Three small geared wheels ride along the top of the wearer's forearm, and this part seats them on bare skin.

Requirements, from the middle wheel's axis, seat face z = 0, X toward the elbow:
- Wheel axes at x = -33.9, 0 and 37.9 mm.
- Posts with a 7.6 mm hexagonal foot, corner toward X, and a 10 mm, 90° head, its back at z = -3.8; the middle one turned by 10°.
- Discs under the wheels reach z = -1.1; radius 11.5 at the wrist, 15 elsewhere. The wrist disc has a 204° arc, radius 5.8 to 9.7, centred on -X; stop it at ±65°.
- Forearm 42 mm wide near the wrist, 54 mm toward the elbow.
- Two tie buttons, 4 mm shank and 3 mm grip, at (-13, ±25.3, -13), leaning out by 68°. Tie pull: 2 x 1.6 N.
- No more than 110 mm along the arm. 100 a year.

A forearm is wider than it is deep and tapers, so I loft a half ellipse along it, 43 mm wide inside at the wrist end and 59 at the elbow end. It is open below, where the tie closes it.

The wall is 3.2 mm. With the outer crown 0.6 mm below the seats, the inner crown lies at 3.8 mm, level with the post heads, so nothing presses the skin there. Round lands fill the curve out to flat seats. The shell is 98 mm long, so the rear disc's recess runs out through its end. A lug about 74° wide in the wrist recess leaves the disc ±65°.

Bosses of 8 mm give the buttons their full grip on the curved sides. Corners are bevelled and blended, and the skin-side edges rounded by 0.6 mm. I print it arched in PLA, seats up, so that the support marks only the inside. That side lies on bare skin, so it must be scraped and sanded until no ridge can be felt, before the posts and buttons go in.

CAD program (FreeCAD, mm):

```python
"""Cuff. An open shell that widens toward the elbow, with three flat seats along its crown."""

import math

import FreeCAD as App
import Part
from FreeCAD import Vector

PLAY = 0.25  # running fits, a side
KEY_PLAY = 0.15  # keyed, glued and staked fits, a side
LIFT = 0.4  # gap under every wheel
LEAD = 0.4  # lead-in chamfers
SKIN_EASE = 0.6
PLATE = 3
SEAT = 3.8  # plates under a wheel
MODULE = 2
SPREAD = 1.9  # added to each centre distance: the shift, and 0.15 to 0.2 of backlash
SMALL, WRIST = 18, 14
SMALL_SMALL = MODULE * SMALL + SPREAD
SMALL_WRIST = MODULE * (SMALL + WRIST) / 2 + SPREAD
FOOT, FLANGE = 7.6, 10  # hexagon across flats, and the 90 degree head behind it
FLANGE_HIGH = (FLANGE - FOOT) / 2
GUIDE = {SMALL: 14.5, WRIST: 11}  # mean radius of the rim
GUIDE_WALL = 1
GUIDE_FLOOR = 1.2
GUIDE_GAP = 0.3
GUIDE_Z = LIFT - GUIDE_GAP - GUIDE_FLOOR
RECESS = GUIDE_GAP - GUIDE_Z
ARC_HALF, ARC_IN, ARC_BACK = 102, 5.8, 1.3  # a lug in the wrist disc's arc stops it at WRIST_SWING either way
WRIST_SWING = 65
SHANK, STAKE, STAKE_HIGH = 4, 5.8, 0.9  # each is staked flush from behind with a hot iron
CUFF = ((-51, 24.6), (-22, 25.6), (-6, 27.8), (12, 31.1), (48, 32.6))
CUFF_TOP, CUFF_HIGH, CUFF_WALL, SEAT_LAND, CUFF_SEAT_DEEP = 0.6, 20.6, 3.2, 2, 9
CUFF_CORNER, CUFF_BLEND = 5.5, 4  # its corners are bevelled, and then blended
CUFF_BUTTON, CUFF_BUTTON_ANGLE, BOSS = (-13, 25.3, -13), 68, 8
X_AXIS, Z_AXIS = Vector(1, 0, 0), Vector(0, 0, 1)


def hexagon(flats):
    radius = flats / 2 / math.cos(math.radians(30))
    corners = [Vector(radius * math.cos(math.radians(60 * i)), radius * math.sin(math.radians(60 * i)), 0) for i in range(6)]
    return Part.Face(Part.makePolygon(corners + corners[:1]))


def sector(inner, outer, middle, half, deep):
    base = Vector(0, 0, -deep)
    shape = Part.makeCylinder(outer, deep, base, Z_AXIS, 2 * half)
    shape = shape.cut(Part.makeCylinder(inner, deep, base))
    return shape.rotated(Vector(0, 0, 0), Z_AXIS, middle - half)


def guide_arc(size, half, inset=0, middle=180):
    return sector(ARC_IN + inset, GUIDE[size] - ARC_BACK - inset, middle, half, RECESS)


def recess(size, stops=None):
    """The room for a ring guide in a seat. A lug in it lets the guide turn from one of the stops to the other."""
    room = Part.makeCylinder(GUIDE[size] + GUIDE_WALL / 2 + PLAY + KEY_PLAY, RECESS, Vector(0, 0, -RECESS))
    if stops:
        low, high = sorted(stops)
        room = room.cut(guide_arc(size, ARC_HALF - (high - low) / 2, PLAY, 180 + (high + low) / 2))
    return room


def post_hole():
    """A hexagon through a seat, countersunk from behind to the post's head, with room for the glue."""
    head, deep = FLANGE / 2 + 0.05 + PLAY, FLANGE_HIGH + LEAD + PLAY
    hole = hexagon(FOOT + KEY_PLAY).extrude(Vector(0, 0, -SEAT))
    cone = Part.makeCone(head, head - deep, deep, Vector(0, 0, -SEAT - PLAY))
    below = Part.makeCylinder(head, SEAT, Vector(0, 0, -2 * SEAT - PLAY))
    return hole.multiFuse([cone, below]).removeSplitter()


def stake_hole():
    """For a button: a hole that is countersunk where the stake lies flush."""
    wide = STAKE / 2 + KEY_PLAY
    points = [(0, 0), (SHANK / 2 + KEY_PLAY, 0), (SHANK / 2 + KEY_PLAY, STAKE_HIGH - PLATE), (wide, -PLATE), (wide, -2 * PLATE), (0, -2 * PLATE), (0, 0)]
    profile = Part.Face(Part.makePolygon([Vector(x, 0, z) for x, z in points]))
    return profile.revolve(Vector(0, 0, 0), Z_AXIS, 360)


CUFF_SEATS = {
    "wrist": App.Placement(Vector(-SMALL_WRIST, 0, 0), App.Rotation()),
    "middle": App.Placement(Vector(0, 0, 0), App.Rotation(Z_AXIS, 180 / SMALL)),
    "rear": App.Placement(Vector(SMALL_SMALL, 0, 0), App.Rotation()),
}


def side_buttons(at, angle):
    x, y, z = at
    return [App.Placement(Vector(x, side * y, z), App.Rotation(X_AXIS, -side * angle)) for side in (1, -1)]


def cuff_body(wall=0):
    middle = -CUFF_TOP - CUFF_HIGH
    sections = []
    for x, half in CUFF:
        ellipse = Part.Ellipse(Vector(x, half - wall, middle), Vector(x, 0, middle + CUFF_HIGH - wall), Vector(x, 0, middle))
        sections.append(Part.Wire(ellipse.toShape()))
    return Part.makeLoft(sections, True, False, False, 8)


(front, _), (back, _) = CUFF[0], CUFF[-1]
seats = []
for name, seat in CUFF_SEATS.items():
    radius = GUIDE[WRIST if name == "wrist" else SMALL] + SEAT_LAND
    land = Part.makeCylinder(radius, CUFF_SEAT_DEEP, Vector(0, 0, -CUFF_SEAT_DEEP))
    seats.append(land.transformed(seat.toMatrix()))
cuff = cuff_body().multiFuse(seats).removeSplitter()

flank = Part.makeBox(back - front - 1, 2 * back, 3 * CUFF_HIGH, Vector(front + 0.5, -back, 0.5 - CUFF_TOP - CUFF_HIGH))
flank = flank.makeChamfer(CUFF_CORNER, [e for e in flank.Edges if e.BoundBox.YLength > back])
flank = flank.makeFillet(CUFF_BLEND, [e for e in flank.Edges if e.BoundBox.YLength > back])
cuff = cuff.common(flank)

buttons = side_buttons(CUFF_BUTTON, CUFF_BUTTON_ANGLE)
boss = Part.makeCylinder(BOSS / 2, PLATE + 1, Vector(0, 0, -PLATE - 1))
cuff = cuff.multiFuse([boss.transformed(button.toMatrix()) for button in buttons]).removeSplitter()
for button in buttons:
    cuff = cuff.cut(stake_hole().transformed(button.toMatrix()))

cuff = cuff.cut(cuff_body(CUFF_WALL))
for name, seat in CUFF_SEATS.items():
    room = recess(WRIST, (-WRIST_SWING, WRIST_SWING)) if name == "wrist" else recess(SMALL)
    for tool in (post_hole(), room):
        cuff = cuff.cut(tool.transformed(seat.toMatrix()))

# the rim of the inner skin
inside = max(cuff.Faces, key=lambda face: face.Area)
cuff = cuff.makeFillet(SKIN_EASE, inside.OuterWire.Edges)

result = cuff
Part.show(result)
```
